- Discharge valve of a vacuum pump: gas lifts it, and it must close by its own spring.
- Flat ground iron seat with a 6 mm outlet; take the outlet's centre as datum.
- An M4 screw stands 28 mm away. A cover clamps everything beyond 19 mm from the datum, and rises from there at 8° as the lift stop.
- A straight wall at 34 mm runs square to the line from outlet to screw. On the other side there are 9 mm to the opposite wall. The next valve is 24 mm to the side.
- Opens up to twice a turn at 1,500 rpm.
- Under oil at 70 °C, with some water.
- Three a pump: 9,000 a year.

Fifty lifts a second call for a thin spring that doesn't rust, so this is hard 301 strip, 0.2 mm thick. At 9,000 a year a compound die pays, and it pierces and blanks in one stroke.

The end is a 12 mm disc, which leaves a 3 mm sealing land round the outlet. The same width runs straight back to the tail, so there is no narrow neck to gather stress.

The free length is 19 mm. The 8° stop allows about 2.6 mm of lift at the outlet, where bending stress is about 410 MPa (3 × 190,000 × 2.6 × 0.2 ÷ (2 × 19²)). That is moderate for hard spring strip.

One 4.5 mm hole takes the screw. A single screw would let the reed swing, so the square tail ends 0.1 mm from the wall and lines it up.

CAD program (CadQuery, mm):

```python
"""Reed. The origin lies on the seat, 10 mm from the outlet's centre toward the screw."""

import cadquery as cq

CLEAR = {4: 4.5, 5: 5.5, 6: 6.6, 8: 9}
OUTLET_Y = -10
REED_SCREW_Y = 18
REED_W = 12
REED_T = 0.2
TROUGH_Y = (-19, 24)
REED_TAIL = TROUGH_Y[1] - 0.1

result = (
    cq.Workplane("XY")
    .moveTo(-REED_W / 2, OUTLET_Y)
    .threePointArc((0, OUTLET_Y - REED_W / 2), (REED_W / 2, OUTLET_Y))
    .lineTo(REED_W / 2, REED_TAIL)
    .lineTo(-REED_W / 2, REED_TAIL)
    .close()
    .moveTo(0, REED_SCREW_Y)
    .circle(CLEAR[4] / 2)
    .extrude(REED_T)
)
```
